Cooling air for a small hoist motor is drawn in through slots in an end cover and must be thrown outward, to flow back along grooves in the motor's shell. The part sits on a 10 mm shaft with a 3 x 3 x 8 key, between a shoulder and a circlip 11 mm further out; the cover's inner face is 14.5 mm from that shoulder, and its screw posts leave a circle of 92 mm free. The motor turns either way, at up to 3,400 rpm when a load drives it on the way down, with some 200 starts an hour in dusty air, and 2,000 are needed a year.

Since the motor runs both ways, the nine blades are straight and radial; curved ones would suit only one direction. They stand on a disc 2 mm thick, on the side that faces the slots. The disc shuts off the back, so air that enters near the middle has to leave at the rim. At 88 mm across it keeps 2 mm from the posts, and its edge moves at up to 16 m/s.

The hub is 11 mm long and fills the space between shoulder and circlip, which leaves 3.5 mm to the cover. The key drives it through a moulded keyway.

PA6 with 30% glass takes the motor's warmth and the many starts. Moulding makes disc, blades, bore and keyway in one shot. For that, the blades have 1 degree of draft and the bore 0.6. Radii of 0.9 mm at the blades' feet ease the bending there.

The model, in CadQuery:

```python
"""Fan."""

import math
import cadquery as cq

DRAFT = 1
FAN_L = 11
FAN_D = 88
FAN_BLADES = 9
FAN_BLADE = (27, 1.8)


def lean(depth, angle=DRAFT):
    return abs(depth) * math.tan(math.radians(angle))


KEYS = {10: (3, 1.8, 1.4), 12: (4, 2.5, 1.8), 15: (5, 3, 2.3), 20: (6, 3.5, 2.8)}  # DIN 6885 by shaft: width, depth in shaft and hub

width, _, depth = KEYS[10]

# disc and hub, with the hub's foot rounded
body = (
    cq.Workplane("XZ")
    .polyline([
        (10.1 / 2, 0),
        (FAN_D / 2, 0),
        (FAN_D / 2, 2),
        (17.4 / 2, 2),
        (17 / 2, FAN_L),
        (10.1 / 2 + lean(FAN_L, 0.6), FAN_L),
    ])
    .close()
    .revolve(360, (0, 0, 0), (0, 1, 0))
    .edges(cq.selectors.RadiusNthSelector(3))
    .fillet(1)
)

blades = (
    cq.Workplane("XY", origin=(0, 0, 2))
    .polarArray(FAN_D / 2 - 15, 0, 360, FAN_BLADES)
    .rect(*FAN_BLADE)
    .extrude(FAN_L - 2, taper=DRAFT)
)

# the straight edges on top of the disc are the feet of the blades
body = (
    body.union(blades)
    .edges("%LINE")
    .filter(lambda e: abs(e.Center().z - 2) < 0.1)
    .fillet(FAN_BLADE[1] / 2)
)

# keyway, widest at the top like the bore
spread = 2 * lean(FAN_L, 0.6)
keyway = (
    cq.Workplane("XY", origin=(0, 0, FAN_L))
    .center((5 + depth) / 2, 0)
    .rect(5 + depth + spread, width + spread)
    .extrude(-FAN_L, taper=0.6)
)

result = body.cut(keyway)
```
